This pin ends the swing of a press tending arm, at either side of a full circle. It pivots on a 12 mm dowel, in a pocket 20.5 mm deep. Measured from the pivot with the pin upright, two round anvils of 20 mm radius have their centres 40.7 mm to each side and 25.8 mm up. The pin must rest on one of them when tipped 16°. A lug on the turning frame, 280 mm from the swing axis, then bears on its side from 85 mm out to its tip; nothing may stand higher than 108 mm. The drive pushes with up to 7.1 kN, again and again. A crash brings about 555 J, after which the pin may be scrap, but it must have stopped the arm. Scale and spray reach it. We need 1,500 a year, plus spares.

The pin is a lever over the anvil, which it touches 36 mm from the pivot. Touching there at 16° fixes its width at 24 mm. I make it 20 mm thick, which leaves 0.5 mm in the pocket, and 105 mm long from the pivot to the tip, or 117 mm overall.

With the lug's force near the tip, the drive bends it by 7.1 kN × 65 mm = 460 N m. On a section modulus of 20 × 24² / 6 = 1,920 mm³ that is 240 MPa, so S355 stays elastic. A hardened pin would be stronger but could snap. With the force 85 mm out, this one starts to yield at about 14 kN, bends on at about 20 kN, and takes up 555 J in some 5.5° of swing.

The outline is a plain plate shape, so it is laser cut, which also makes spares cheap. Hot-rolled 20 mm plate may be up to 1 mm too thick, though, and would jam in the pocket, so one face is then milled down to 20 mm. The pivot hole is drilled to 12.2 mm in a jig, so that the pin tips freely. The tip's corners are rounded to 4 mm.

The model, in build123d:

```python
"""Stop pin."""

import math
from collections import namedtuple
from build123d import *

Seat = namedtuple("Seat", "name side level points steps")  # steps: (diameter, depth)
Tapped = namedtuple("Tapped", "name side level points d depth through pitch", defaults=(False, None))
Drilled = namedtuple("Drilled", "name side level points d depth sink", defaults=(None,))  # sink: (diameter, depth)
Reamed = namedtuple("Reamed", "name side level points d depth")
Slotted = namedtuple("Slotted", "name side level points d depth toward through", defaults=(False,))  # for dowels; toward: the hole or pilot that places the piece


def polar(r, angle, about=(0, 0)):
    return about[0] + r * math.cos(math.radians(angle)), about[1] + r * math.sin(math.radians(angle))


def heading(start, end):
    return math.degrees(math.atan2(end[1] - start[1], end[0] - start[0]))


SLOT_PLAY = 0.025
SLOT_ROOM = 0.5
LEAD_IN = 0.5
COARSE = {3: 0.5, 4: 0.7, 5: 0.8, 6: 1, 8: 1.25, 10: 1.5, 12: 1.75, 16: 2, 20: 2.5}
TAP_RUN_OUT = 2.5  # pitches of drilled hole under a thread
MIDDLE = [(0, 0)]
STOP_PIVOT = 12
STOP_PIN_R = 12
STOP_PIN_L = 105
STOP_PIN_T = 20
STOP_PIN = [(0, 0, STOP_PIN_R), *((way * (STOP_PIN_R - 4), STOP_PIN_L - 4, 4) for way in (1, -1))]
STOP_PIN_HOLES = [Drilled("pivot", "+Z", STOP_PIN_T, MIDDLE, STOP_PIVOT + 0.2, STOP_PIN_T)]
SIDES = {"+X": (1, 0, 0), "-X": (-1, 0, 0), "+Y": (0, 1, 0), "-Y": (0, -1, 0), "+Z": (0, 0, 1), "-Z": (0, 0, -1)}


def plane(side, level=0):
    normal = SIDES[side]
    return Plane([abs(n) * level for n in normal], x_dir=(0, 1, 0) if side[1] == "X" else (1, 0, 0), z_dir=normal)


def seen_from(side, points):
    """Points or circles as they lie in the plane of that side."""
    return [(p[0], -p[1], *p[2:]) for p in points[::-1]] if side in ("-Z", "+Y", "-X") else list(points)


def at(side, level=0, point=(0, 0), spin=0):
    return plane(side, level).location * Pos(*seen_from(side, [point])[0]) * Rot(0, 0, spin)


def outline(circles, grow=0):
    """The sketch inside a belt laid round the circles."""
    circles = [(a, b, r + grow) for a, b, r in circles]
    with BuildSketch(mode=Mode.PRIVATE) as sketch:
        if len(circles) == 1:
            with Locations(circles[0][:2]):
                Circle(circles[0][2])
        else:
            pairs = list(zip(circles, circles[1:] + circles[:1]))
            normals = [math.degrees(math.atan2(q[1] - p[1], q[0] - p[0]) - math.acos((p[2] - q[2]) / math.dist(p[:2], q[:2]))) for p, q in pairs]
            with BuildLine():
                for (p, q), before, after in zip(pairs, normals[-1:] + normals, normals):
                    wrap = (after - before) % 360 if p[2] > 0 else -((before - after) % 360)
                    ThreePointArc(*(polar(p[2], before + wrap * part, p) for part in (0, 0.5, 1)))
                    Line(polar(p[2], after, p), polar(q[2], after, q))
            make_face()
    return sketch.sketch


def slab(side, start, end, circles, draft=0, edge=0, grow=0, mode=Mode.ADD):
    """An outline drawn out from one level to another, with draft and a rounded far edge."""
    with BuildPart(mode=Mode.PRIVATE) as block:
        extrude(outline(seen_from(side, circles), grow), abs(end - start), taper=draft)
        if edge:
            fillet(block.faces().sort_by(Axis.Z)[-1].edges(), edge)
    add(block.part.moved(plane(side, start).location), mode=mode)


def spun(section, side="+Z", round_at=(), mode=Mode.ADD):
    """A section of (r, z) revolved about the axis of that side; round_at lists (corner, radius)."""
    axis = plane(side)
    with BuildSketch(Plane(axis.origin, x_dir=axis.x_dir, z_dir=-axis.y_dir), mode=Mode.PRIVATE) as sketch:
        with BuildLine():
            Polyline(*section, close=True)
        make_face()
        for corner, radius in round_at:
            fillet(sketch.vertices().sort_by_distance((*corner, 0))[0], radius)
    revolve(sketch.sketch, Axis(axis.origin, axis.z_dir), mode=mode)


def has_lead_in(d, top, depth):
    return depth - top > 2.5 and top < max(60, d)


def hole_section(feature):
    """(r, depth) down the wall of a machined hole."""
    if isinstance(feature, Seat):
        wall, top = [], 0
        for d, depth in feature.steps:
            wall += [(d / 2 + LEAD_IN, top), (d / 2, top + LEAD_IN)] if has_lead_in(d, top, depth) else [(d / 2, top)]
            wall.append((d / 2, top := depth))
        return wall
    wall = [(feature.d / 2, 0), (feature.d / 2, feature.depth)]
    if isinstance(feature, Tapped) and not feature.through:
        pitch = feature.pitch or COARSE[feature.d]
        wall += [((feature.d - pitch) / 2, feature.depth + run_out) for run_out in (0, TAP_RUN_OUT * pitch)]
    if isinstance(feature, Reamed):
        wall += [(feature.d / 2 - 0.1, feature.depth + run_out) for run_out in (0, 1)]
    if isinstance(feature, Drilled) and feature.sink:
        wall[:1] = [(feature.sink[0] / 2, 0), (feature.sink[0] / 2, feature.sink[1]), (feature.d / 2, feature.sink[1])]
    return wall


def slot_outlines(feature):
    return [[(*polar(way * SLOT_ROOM, heading(point, feature.toward), point), (feature.d + SLOT_PLAY) / 2) for way in (-1, 1)] for point in feature.points]


def machine(features):
    """Bores the seats, drills, taps and reams the holes, and mills the dowel slots."""
    for feature in features:
        if isinstance(feature, Slotted):
            for ends in slot_outlines(feature):
                slab(feature.side, feature.level - sum(SIDES[feature.side]) * feature.depth, feature.level, ends, mode=Mode.SUBTRACT)
            continue
        wall = [(r, -depth) for r, depth in hole_section(feature)]
        with BuildPart(mode=Mode.PRIVATE) as cutter:
            spun([(0, 0), *wall, (0, wall[-1][1])])
        add([cutter.part.moved(at(feature.side, feature.level, point)) for point in feature.points], mode=Mode.SUBTRACT)


with BuildPart() as pin:
    extrude(outline(STOP_PIN), STOP_PIN_T)
    machine(STOP_PIN_HOLES)

result = pin.part
```
